A laser scanner looks out through an open slot round the robot's nose. This part is the wall behind it. It closes the body, and it is the only tie between the slot's floor and ceiling ahead of the slot's ends.

From the scanner's axis: the slot is 54 mm high, and at each side it ends 191 behind, where the side panels' inner faces are 198.8 from the centreline. The scanner is 50 in diameter, on a base 66 in diameter that stands 1.5 above the slot's floor. It must see at least 240 degrees. Floor and ceiling are thin sheet steel.

A holder for two sensor leads goes on the wall's back, in the middle, with two M3 screws 24 apart and 9 above the slot's floor. The deck above bears 10 kg, and on it stands the rack with three trays that bear 10 kg each, so 40 kg in all besides the rack's own weight; people lean on it too. The wall is in plain sight and gets wiped. 500 a year.

The view sets the shape. The sight line to the slot's ends runs 44 degrees behind sideways, so the wall must stay behind that line all the way. I fold it to a V with a flat tip: 88 wide, 46 behind the axis, and from there two straight arms to the side panels. The view is then about 267 degrees, limited only by the slot's ends, and the tip clears the scanner's base by 13 mm.

It is one strip of 1.2 mm DC01, 54 high, laser-cut with two bends of 43 degrees. The bends also let so thin a strip stand up as a prop between floor and ceiling, to which it is welded. DC01 folds and welds cleanly and takes a white powder coat.

Two 3.6 mm holes in the tip take the lead holder's screws; they are 0.2 over the usual 3.4 to allow for the coat.

The model, in build123d:

```python
"""Slot wall.

The front faces -y. The scanner's axis is at x = 0, y = -214, and z = 0 is the slot's floor; the heights in the constants count from the ground.
"""

import math
from build123d import *

SIDES = (1, -1)  # left, right
CLEAR = {3: 3.4, 4: 4.5, 5: 5.5, 6: 6.6}  # clearance holes, ISO 273
SKIN = 1.2
COAT = 0.2  # what the powder takes off a hole
HALF_W = 200
SLOT_Z0, SLOT_Z1, SLOT_END_Y = 222, 276, -23
WEDGE_X, WEDGE_Y = 44, -168  # the flat tip of the wall behind the lidar
WALL_SCREW = (12, 231)  # in the wall behind the lidar


def tan(a):
    return math.tan(math.radians(a))


def both(points):
    """Each point and its mirror image in x, the left ones first."""
    return [(s * x, *rest) for s in SIDES for x, *rest in points]


def folded(points, t, plane, r=None):
    """Section of a folded sheet: one face runs through the points, the metal lies on their left, r is the inside radius."""
    r, p = r or t, [Vector(*q) for q in points]
    ways = [(b - a).normalized() for a, b in zip(p, p[1:])]
    left = [Vector(-w.Y, w.X) for w in ways]
    edges = [Edge.make_line(p[0], p[0] + left[0] * t), Edge.make_line(p[-1], p[-1] + left[-1] * t)]
    for depth in (0, t):
        at = p[0] + left[0] * depth
        for k, (before, after) in enumerate(zip(ways, ways[1:])):
            back = (r + t * (before.cross(after).Z > 0)) * tan(before.get_angle(after) / 2)
            a, b = p[k + 1] - before * back + left[k] * depth, p[k + 1] + after * back + left[k + 1] * depth
            edges += [Edge.make_line(at, a), Edge.make_tangent_arc(a, before, b)]
            at = b
        edges.append(Edge.make_line(at, p[-1] + left[-1] * depth))
    return plane * Face(Wire(edges))


def holes(d, places, plane=Plane.XY, reach=10):
    """Holes through all that lies within reach of the plane."""
    with Locations(*[plane * Pos(*p) for p in places]):
        Cylinder(d / 2, 2 * reach, mode=Mode.SUBTRACT)


SLOT_BACK = [(HALF_W - SKIN, SLOT_END_Y), (WEDGE_X, WEDGE_Y), (-WEDGE_X, WEDGE_Y), (SKIN - HALF_W, SLOT_END_Y)]

with BuildPart() as wall:
    extrude(folded(SLOT_BACK[::-1], SKIN, Plane.XY), SLOT_Z1 - SLOT_Z0, dir=(0, 0, 1))
    holes(CLEAR[3] + COAT, both([(WALL_SCREW[0], WALL_SCREW[1] - SLOT_Z0)]), Plane.XZ.offset(-WEDGE_Y))

result = wall.part
```
